The base carries a turning robot arm on a steel floor plate. Datum: turn axis, floor z = 0, x forward, mm.
- Floor: eight M20 anchors, Ø37 washers, at (±200, ±160) and (±115, ±195); Ø12 dowels at (195, 195) and (−195, −195).
- Reducer: sits at z = 220; Ø250 face, Ø110 spigot 4 high, twelve M16 threads on Ø200, first at 15°, Ø8 pin at x = 75.
- Cable tube: Ø80 on the axis, its Ø88 collar resting at z = 210.
- Connector panel, 226 × 200: at x = −380, M6 screws at y ±103, z 20, 108 and 196. Cables pass from it to the tube.
- Stop lever: 24 thick, on a Ø34 pin at (−338, 0), resting at z = 213; hub radius 33, tip radius 11, 126 apart. Catch it 23° either side on a 6 mm buffer. A crash brings about 290 kN.
- A dog sweeps radii 200 to 255 above z = 214.
- Earth: M6 screw from below into the deck, at x = −68.
- Grease: the reducer drains through the base's +y side at z = 208, shut by an M16 × 1.5 taper plug.
- Zero gauge: its Ø6 pin enters the barrel 7 deep, at 105° and z = 208.

Overturning moment 9 kN m. Indoors, IP54. 1,000 a year.

The crash load decides the material. 290 kN lands on a cast lug, so it must be ductile iron; grey iron could break. Sand casting with cores gives barrel, cable box and both lugs in one piece.

The barrel tapers from about Ø405 above the foot to Ø376 at the deck, with walls near 19 mm. Stress from 9 kN m stays under 10 MPa, even with the rear opened for cables, so stiffness sets the wall. Four diagonal ribs tie it to the 30 mm foot. With the arm on the diagonal, the worst anchor sees 9,000 × √((0.2 / 0.213)² + (0.16 / 0.254)²) = 10 kN.

The deck is 28 mm thick under the M16 heads, which go in from below, since the reducer has the threads. Its Ø110 pilot and the tube's Ø80 seat are cut from the same side.

The box reaches back to x = −380 and has a 184 × 160 mm mouth behind the panel. The lugs stand on its roof, outside the dog's sweep. Their buffer holes go right through, because the opposite lug bars a drill from the lever's side.

The roof is left rough at z = 209, and the lever swings 4 mm above it, on a boss faced at z = 213. A sand casting of this height strays by 1 to 2 mm, so at least 2 mm stays free; with a gap of only 1 mm some levers would drag.

The model, in build123d:

```python
"""Base."""

import math
from functools import cache
from typing import NamedTuple
from build123d import *

STOCK, MOST_STOCK, DRAFT = 3, 6, 1.5  # on castings
LEAD = 0.6  # lead-in chamfer
LIGHT_PRESS = 0.02
RUBBER_FIT = 0.3
PITCH = {3: 0.5, 4: 0.7, 5: 0.8, 6: 1, 8: 1.25, 10: 1.5, 12: 1.75, 16: 2, 20: 2.5}
CLEARANCE = {3: 3.4, 4: 4.5, 5: 5.5, 6: 6.6, 8: 9, 10: 11, 12: 13.5, 16: 17.5, 20: 22}
HEAD = {3: 5.5, 4: 7, 5: 8.5, 6: 10, 8: 13, 10: 16, 12: 18, 16: 24, 20: 30}  # ISO 4762


def top(z, x=0, y=0):
    return Plane((x, y, z), (1, 0, 0), (0, 0, 1))


def under(z, x=0, y=0):
    return Plane((x, y, z), (1, 0, 0), (0, 0, -1))


def left(y, x=0, z=0):
    return Plane((x, y, z), (-1, 0, 0), (0, 1, 0))


def back(x, y=0, z=0):
    return Plane((x, y, z), (0, -1, 0), (-1, 0, 0))


def outward(axis, r, angle):
    """Looks away from another plane's normal, r from it, at an angle from that plane's X."""
    way = axis.from_local_coords(polar(1, angle)) - axis.origin
    return Plane(axis.origin + way * r, axis.z_dir, way)


def polar(r, angle):
    return r * math.cos(math.radians(angle)), r * math.sin(math.radians(angle))


def circle_of(count, r, start=None):
    """Evenly spaced points; without a start they straddle the X axis."""
    return [polar(r, (180 / count if start is None else start) + k * 360 / count) for k in range(count)]


def corners(u, v):
    return [(u, v), (-u, v), (-u, -v), (u, -v)]


CENTRE = [(0, 0)]


def path(points):
    """Lines and arcs through corners (u, v), or (u, v, radius) where one is rounded."""
    spots, edges = [Vector(p[0], p[1]) for p in points], []
    last = spots[0]
    for before, corner, after, p in zip(spots, spots[1:], spots[2:], points[1:]):
        way_in, way_out = (corner - before).normalized(), (after - corner).normalized()
        cut_back = p[2] * math.tan(math.radians(way_in.get_angle(way_out)) / 2) if len(p) > 2 else 0
        edges.append(Edge.make_line(last, corner - way_in * cut_back))
        last = corner + way_out * cut_back
        if cut_back:
            edges.append(Edge.make_tangent_arc(corner - way_in * cut_back, way_in, last))
    return edges + [Edge.make_line(last, spots[-1])]


def outline(points, plane=Plane.XY):
    """The face inside a closed path; its first corner is sharp."""
    return plane * Face(Wire(path([*points, points[0]])))


def belt(circles, plane=Plane.XY):
    """The face inside a belt laid anticlockwise round circles (u, v, r); a negative radius is a hollow."""
    spans = []
    for (u0, v0, r0), (u1, v1, r1) in zip(circles, circles[1:] + circles[:1]):
        out = Vector(*polar(1, math.degrees(math.atan2(v1 - v0, u1 - u0) - math.acos((r0 - r1) / math.hypot(u1 - u0, v1 - v0)))))
        spans.append((Vector(u0, v0) + out * r0, Vector(u1, v1) + out * r1))
    edges = []
    for (a, b), (c, _) in zip(spans, spans[1:] + spans[:1]):
        edges += [Edge.make_line(a, b), Edge.make_tangent_arc(b, (b - a).normalized(), c)]
    return plane * Face(Wire(edges))


def box_outline(u0, u1, v0, v1, r, plane=Plane.XY):
    return belt([(u1 - r, v1 - r, r), (u0 + r, v1 - r, r), (u0 + r, v0 + r, r), (u1 - r, v0 + r, r)], plane)


def turn(points, plane=Plane.XY, mode=Mode.ADD):
    """Revolves an (r, z) section about the plane's normal."""
    revolve(plane * outline(points, Plane.XZ), Axis(plane.origin, plane.z_dir), mode=mode)


@cache
def revolved(points, plane=Plane.XY):
    with BuildPart() as body:
        turn(points, plane)
    return body.part


def pillow(face, plane, ahead, behind, round_ahead=0, round_behind=0, draft=DRAFT):
    """A face drawn out with draft to both sides of its parting plane, with rounded ends."""
    with BuildPart() as body:
        for way, length, radius in ((plane.z_dir, ahead, round_ahead), (-plane.z_dir, behind, round_behind)):
            if length:
                start = plane * face
                extrude(start if start.normal_at().dot(way) > 0 else -start, length, taper=draft)
                if radius:
                    fillet(body.faces().sort_by(Axis(plane.origin, way))[-1].edges(), radius)
    return body.part


class Seat(NamedTuple):
    """A round recess, or with no depth a faced ring. core: what is open before; over: stock above the plane; cored: cast near its shape."""
    name: str
    plane: Plane
    d: float
    depth: float
    core: float = 0
    over: float = 0
    cored: bool = False
    lead: float = LEAD
    points: list = CENTRE

    def cut(self):
        r, lead = self.d / 2, self.lead if self.depth else 0
        mouth = [(r, -lead), (r + lead, 0), (0, 0)] if lead else [(r, self.over), (0, self.over)]
        with Locations(self.plane), Locations(*self.points):
            add(revolved(((0, -self.depth), (r, -self.depth), *mouth)), mode=Mode.SUBTRACT)


def faced(name, plane, d, core=0, over=MOST_STOCK, points=CENTRE):
    return Seat(name, plane, d, 0, core, over, points=points)


class Flat(NamedTuple):
    """Takes off what stands above a rectangle of the plane."""
    name: str
    plane: Plane
    width: float
    height: float
    over: float = MOST_STOCK
    corner: float = 9
    points: list = CENTRE

    def cut(self):
        for u, v in self.points:
            extrude(box_outline(u - self.width / 2, u + self.width / 2, v - self.height / 2, v + self.height / 2, self.corner, self.plane),
                    self.over, self.plane.z_dir, mode=Mode.SUBTRACT)


class Holes(NamedTuple):
    """Drilled, tapped or reamed holes. head: a counterbore's diameter and depth; screw: the size that passes or screws in; point: the drill's, where it counts."""
    name: str
    plane: Plane
    points: list
    d: float
    depth: float
    kind: str = "drill"
    through: bool = True
    head: tuple = (0, 0)
    pitch: float = 0
    screw: int = 0
    point: float = 0

    @property
    def drilled(self):
        """Diameter and full depth of the drilled hole."""
        below = 0 if self.through else 2 * self.pitch if self.kind == "tap" else 0.6 * (self.kind == "ream")
        return {"drill": self.d, "tap": round(self.d - self.pitch + 0.01, 1), "ream": round(self.d - 0.2, 1)}[self.kind], self.depth + below

    def cut(self):
        sizes = sorted({(self.d, self.depth), self.head, self.drilled if not self.through else (0, 0)} - {(0, 0)})
        line = [(0, -sizes[0][1] - self.point * sizes[0][0])]
        for (d, depth), (_, next_depth) in zip(sizes, [*sizes[1:], (0, 0)]):
            line += [(d / 2, -depth), (d / 2, -next_depth)]
        with Locations(self.plane), Locations(*self.points):
            add(revolved((*line, (0, 0))), mode=Mode.SUBTRACT)


def clear(name, plane, points, screw, depth, sunk=0):
    return Holes(name, plane, points, CLEARANCE[screw], depth, head=(HEAD[screw] + 1, sunk) if sunk else (0, 0), screw=screw)


def tapped(name, plane, points, screw, depth, through=False, pitch=0):
    return Holes(name, plane, points, screw, depth, "tap", through, pitch=pitch or PITCH[screw], screw=screw)


def reamed(name, plane, points, d, depth, through=False):
    return Holes(name, plane, points, d, depth, "ream", through)


def zero_hole(plane):
    """Each axis has one on either side of its seam; at the axis' zero a two-pin gauge enters both."""
    return reamed("zero hole", plane, CENTRE, 6, 8)


def machine(features):
    for feature in features:
        feature.cut()


class Reducer(NamedTuple):
    """A cycloidal unit along Z, its carrier's face at z = 0. A ring of screws is (count, radius, size)."""
    name: str
    ratio: float
    torque: int
    tilt: int  # the moment that its main bearings take
    length: float
    spigot: float  # on the carrier's face
    carrier: float
    bore: float
    case: tuple  # rows: body, flange, pilot
    carrier_screws: tuple
    case_screws: tuple
    input: tuple  # rows
    dowels: tuple  # in the carrier's face, along X
    grams: tuple  # case, carrier, input

    @property
    def flange(self):
        return self.case[1]

    @property
    def pilot(self):
        return self.case[2]

    @property
    def carrier_ring(self):
        """Evenly spaced on the turn unit, which the base carries; Bend and Twist are units further up the arm."""
        count, r, _ = self.carrier_screws
        if self.name == "Bend":
            return [polar(r, side * (90 + 25 * (k - 2))) for side in (1, -1) for k in range(count // 2)]
        return corners(*polar(r, 30)) if self.name == "Twist" else circle_of(count, r)

    @property
    def case_ring(self):
        """Evenly spaced; the Twist unit leaves out those on the X axis."""
        count, r, _ = self.case_screws
        return [p for p in circle_of(count, r, 0) if abs(p[1]) > 1] if self.name == "Twist" else circle_of(count, r)


TURN_UNIT = Reducer("Turn", 34.86, 1960, 8820, 100, 110, 250, 94, ((300, 12, 43), (340, 43, 73), (300, 73, 96)), (12, 100, 16), (16, 159, 10),
                    ((94, 30, 101), (130, 101, 113), (90, 113, 118)), (75,), (21000, 31000, 2100))
CARRIER_DOWEL = (8, 16)


def dowel_holes(unit, plane, side=1):
    """In the link that a carrier is bolted to; side: -1 if the plane's X runs against the reducer's."""
    return reamed("carrier's dowels", plane, [(side * u, 0) for u in unit.dowels], CARRIER_DOWEL[0] - LIGHT_PRESS, CARRIER_DOWEL[1] / 2)


EARTH_SCREW = 6
DRAIN_PLUG = (16, 10, 8)
LEVER_BUFFER_HOLE = 10
LEVER_BUFFER = (20, 6, (LEVER_BUFFER_HOLE + RUBBER_FIT, 12))  # diameter, height, and its stem's diameter and length; the stem is pressed in
FOOT_HALF, FOOT_HEIGHT, FOOT_PAD_R, FOOT_CORNER_R = 227.5, 30, 30, 45
ANCHORS = corners(200, 160) + corners(115, 195)
ANCHOR_SEAT = (40, 2)
BASE_DOWELS = [(195, 195), (-195, -195)]
BARREL_FOOT_R, BARREL_TOP_R, BASE_WALL, DECK_Z, DECK = 203, 188, 17, 220, 28
RIB_WIDTH, RIB_FOOT_R, RIB_TOP_R = 14, 226, 192
BOX_END, BOX_HALF, BOX_TOP, BOX_WALL = -380, 115, 209, 13
BOX_MOUTH = (92, 28, 188)  # half width, from, to
PANEL_Z, PANEL_SCREWS = 108, [(u, v) for u in (-103, 103) for v in (-88, 0, 88)]
GUIDE_TUBE_SEAT = 80
GUIDE_TUBE_COLLAR = (88, DECK_Z - 10)
EARTH_X = -68  # on the bare face under the deck
TURN_ZERO_ANGLE, DRAIN_Z = 105, DECK_Z - 12
LEVER_X, LEVER_Z, LEVER_LENGTH, LEVER_HUB_R, LEVER_TIP_R, LEVER_THICKNESS, LEVER_SWING = -338, BOX_TOP + 4, 126, 33, 11, 24, 23  # the lever swings clear of the rough roof
LEVER_TOP = LEVER_Z + LEVER_THICKNESS
LEVER_SEAT = (34, 33)
LUG_OUTLINE, LUG_BUFFER_AT = [(10, 6, 6), (62, 22, 22), (70, 44, 8), (18, 58, 8)], 40  # along the swung lever's flank, and out from the lug's face


def lug_plane(side, z):
    """X runs along the face of the lug on that side, from abreast of the pivot."""
    angle = side * (LEVER_SWING - math.degrees(math.asin((LEVER_HUB_R - LEVER_TIP_R) / LEVER_LENGTH)))
    x, y = polar(LEVER_HUB_R + LEVER_BUFFER[1], angle + side * 90)
    return Plane((LEVER_X + x, y, z), (*polar(1, angle), 0), (0, 0, 1))


def stop_lug(side):
    root = BOX_TOP - 4
    lean = (LEVER_Z + LEVER_THICKNESS / 2 - root) * math.tan(math.radians(DRAFT))
    return pillow(belt([(u, side * (v - lean), r) for u, v, r in LUG_OUTLINE][::side]), lug_plane(side, root), LEVER_TOP - root, 0)


def lug_buffer_hole(side):
    """It goes right through, since the other lug bars a drill from the lever's side."""
    face, (_, v, r) = lug_plane(side, LEVER_Z + LEVER_THICKNESS / 2), LUG_OUTLINE[-1]
    seat = Plane(face.from_local_coords((LUG_BUFFER_AT, 0, 0)), z_dir=face.y_dir * -side + Vector(0, 0, math.tan(math.radians(DRAFT))))
    return Holes("buffer's hole", seat, CENTRE, LEVER_BUFFER_HOLE, v + r)


@cache
def base_body():
    pad, corner = FOOT_HALF - FOOT_PAD_R, FOOT_HALF - FOOT_CORNER_R
    quarter = [(pad, ANCHORS[0][1], FOOT_PAD_R), (corner, corner, FOOT_CORNER_R), (ANCHORS[4][0], pad, FOOT_PAD_R)]
    mirrored = lambda su, sv: [(su * u, sv * v, r) for u, v, r in quarter][::su * sv]
    foot = belt([(606, 0, -400), *mirrored(1, 1), (0, 411, -200), *mirrored(-1, 1), (-606, 0, -400), *mirrored(-1, -1), (0, -411, -200), *mirrored(1, -1)])
    with BuildPart() as base:
        add(pillow(foot, top(-STOCK), FOOT_HEIGHT + STOCK, 0, 4))
        turn([(0, 0), (BARREL_FOOT_R + 1.5, 0), (BARREL_TOP_R, DECK_Z + STOCK), (0, DECK_Z + STOCK)])
        with PolarLocations(0, 4, 45):
            add(pillow(box_outline(100, RIB_FOOT_R, -RIB_WIDTH / 2 - 4, RIB_WIDTH / 2 + 4, 10), top(FOOT_HEIGHT - 5), DECK_Z - FOOT_HEIGHT - 5, 0)
                & revolved(((0, 0), (RIB_FOOT_R - 2, 0), (RIB_TOP_R + 4, DECK_Z - 30, 20), (RIB_TOP_R - 12, DECK_Z - 12), (0, DECK_Z - 12))))
        add(pillow(box_outline(BOX_END - MOST_STOCK, -100, -BOX_HALF - 3, BOX_HALF + 3, 8), top(-STOCK), BOX_TOP + STOCK, 0, 4, draft=1.1))
        turn([(0, -8), (LEVER_HUB_R - 2, -8), (LEVER_HUB_R - 3, STOCK), (0, STOCK)], top(LEVER_Z, LEVER_X))
        add([stop_lug(side) for side in (1, -1)])
    return base.part


@cache
def base_cores():
    inner, ceiling = BARREL_FOOT_R - BASE_WALL, DECK_Z - DECK - STOCK
    half, low, high = BOX_MOUTH
    with BuildPart() as room:
        turn([(0, -45), (inner - 4, -45), (inner, -STOCK), (BARREL_TOP_R - BASE_WALL, ceiling + 8, 14), (128, ceiling + 8, 3), (120, ceiling, 3),
              (GUIDE_TUBE_SEAT / 2 - STOCK, ceiling, 4), (GUIDE_TUBE_SEAT / 2 - STOCK, DECK_Z + STOCK), (GUIDE_TUBE_SEAT / 2 - STOCK - 2, DECK_Z + 30), (0, DECK_Z + 30)])
        add(pillow(box_outline(BOX_END + 8, -120, BOX_WALL - BOX_HALF - 2, BOX_HALF - BOX_WALL + 2, 10), top(BOX_WALL), ceiling - BOX_WALL - 9, 0, 8, draft=1.1))
        extrude(box_outline(-half, half, low, high, 12, back(BOX_END + 23)), 43, (-1, 0, 0))
    return [room.part]


BASE_FEATURES = {
    "sole": Flat("sole", under(0, (BOX_END + FOOT_HALF) / 2), FOOT_HALF - BOX_END + 40, 2 * FOOT_HALF + 40, STOCK),
    "screw seat": faced("seat of the carrier screws", under(DECK_Z - DECK), 232, GUIDE_TUBE_SEAT - 2 * STOCK, STOCK),
    "deck": faced("deck", top(DECK_Z), 2 * BARREL_TOP_R + 8, GUIDE_TUBE_SEAT - 2 * STOCK, STOCK),
    "pilot": Seat("reducer's pilot", top(DECK_Z), TURN_UNIT.spigot, DECK_Z - GUIDE_TUBE_COLLAR[1], GUIDE_TUBE_SEAT - 2 * STOCK),
    "tube": Seat("guide tube's seat", top(GUIDE_TUBE_COLLAR[1]), GUIDE_TUBE_SEAT, DECK - 5, GUIDE_TUBE_SEAT - 2 * STOCK),
    "carrier": clear("carrier screws", top(DECK_Z), TURN_UNIT.carrier_ring, 16, DECK),
    "earth": tapped("earth thread", under(DECK_Z - DECK, EARTH_X), CENTRE, EARTH_SCREW, 14),
    "carrier dowel": dowel_holes(TURN_UNIT, top(DECK_Z)),
    "drain": Holes("way from under the reducer", left(BARREL_TOP_R + 2, 0, DRAIN_Z), CENTRE, DRAIN_PLUG[0] - 1.5, BARREL_TOP_R + 2 - TURN_UNIT.spigot / 2 + 4, through=False, point=0.3),
    "drain plug": tapped("grease outlet", left(BARREL_TOP_R + 2, 0, DRAIN_Z), CENTRE, DRAIN_PLUG[0], 16, pitch=1.5),
    "zero": zero_hole(outward(top(DRAIN_Z), BARREL_TOP_R + 2, TURN_ZERO_ANGLE)),
    "lever face": faced("stop lever's seat", top(LEVER_Z, LEVER_X), 2 * LEVER_HUB_R, over=STOCK),
    "lever pin": Seat("lever pin's seat", top(LEVER_Z, LEVER_X), LEVER_SEAT[0], LEVER_SEAT[1] + 2),
    **{f"buffer {side}": lug_buffer_hole(side) for side in (1, -1)},
    "anchors": Holes("anchor holes", top(FOOT_HEIGHT), ANCHORS, CLEARANCE[20], FOOT_HEIGHT, head=ANCHOR_SEAT, screw=20),
    "dowels": reamed("dowel holes", top(FOOT_HEIGHT), BASE_DOWELS, 12, FOOT_HEIGHT, through=True),
    "panel face": Flat("panel's face", back(BOX_END, 0, PANEL_Z), 2 * BOX_HALF + 30, BOX_TOP + 30),
    "panel": tapped("panel threads", back(BOX_END, 0, PANEL_Z), PANEL_SCREWS, 6, 12),
}

with BuildPart() as base:
    add(base_body())
    add(base_cores(), mode=Mode.SUBTRACT)
    machine(BASE_FEATURES.values())

result = base.part
```
